The rotor core of a six-pole servo motor is built from 140 identical sheets, 70 mm long in all, on a 24.04 mm shaft. One straight key, 6 mm wide, reaches to radius 14.5 mm. Six magnets sit round each quarter of its length, 24 in all, each an arc of 50° with an inner radius of 21 mm, 3 mm thick and 17 mm long. To cancel cogging, the core is split into four packs of 35 sheets, each turned 5° from the next on the same key. It turns at 5,000 rpm and passes 10.5 N m at the peak. The yearly number is 420,000.

Four packs at four angles could mean four different sheets. One sheet with four keyways does the same, and needs one progressive die. The keyways lie 7.5° and 2.5° to either side of a pole boundary. I put them at four different boundaries, in two nearly opposite pairs, so they don't run into each other and the sheet stays close to balance.

The material is M400-50A, 0.5 mm thick. The bore is 24.08 mm, which slides over the shaft; retaining compound fills the play. Each keyway is 6.08 mm wide and reaches radius 14.8 mm, 0.3 mm above the key.

The outside is 42 mm, to fit the magnets. Between them six ribs, 3.2 mm wide and 1 mm high, place each magnet. The gap there is 10° of arc, or 3.7 mm, so the magnets drop in freely. Six 4 mm holes lie on a 17 mm radius.

The model, in build123d:

```python
"""Rotor lamination."""

from build123d import *

SHEET_T = 0.5
SLOTS, POLES = 18, 6
SLOT_PITCH, POLE_PITCH = 360 / SLOTS, 360 / POLES
CORE_D = 42
CORE_BORE = 24
MAGNET_RINGS = 4
POLE_RIB, CORE_HOLE_D, CORE_HOLE_R = (1, 3.2), 4, 17
CORE_PLAY = 0.08
SKEW = SLOT_PITCH / MAGNET_RINGS
CORE_KEYWAYS = [rib * POLE_PITCH + (pack - 1.5) * SKEW for pack, rib in enumerate((0, 3, 1, 4))]
KEY_W = 6
HUB_KEYWAY_DEPTH = 2.8

with BuildPart() as lamination:
    with BuildSketch():
        Circle(CORE_D / 2)
        with PolarLocations(CORE_D / 2, POLES):
            RectangleRounded(2 * POLE_RIB[0], POLE_RIB[1], 0.3)
        Circle((CORE_BORE + CORE_PLAY) / 2, mode=Mode.SUBTRACT)
        with Locations(*[Rot(0, 0, angle) * Pos(CORE_BORE / 2, 0) for angle in CORE_KEYWAYS]):
            RectangleRounded(2 * HUB_KEYWAY_DEPTH, KEY_W + CORE_PLAY, 0.3, mode=Mode.SUBTRACT)
        with PolarLocations(CORE_HOLE_R, POLES, start_angle=POLE_PITCH / 2):
            Circle(CORE_HOLE_D / 2, mode=Mode.SUBTRACT)
    extrude(amount=SHEET_T)

result = lamination.part
```
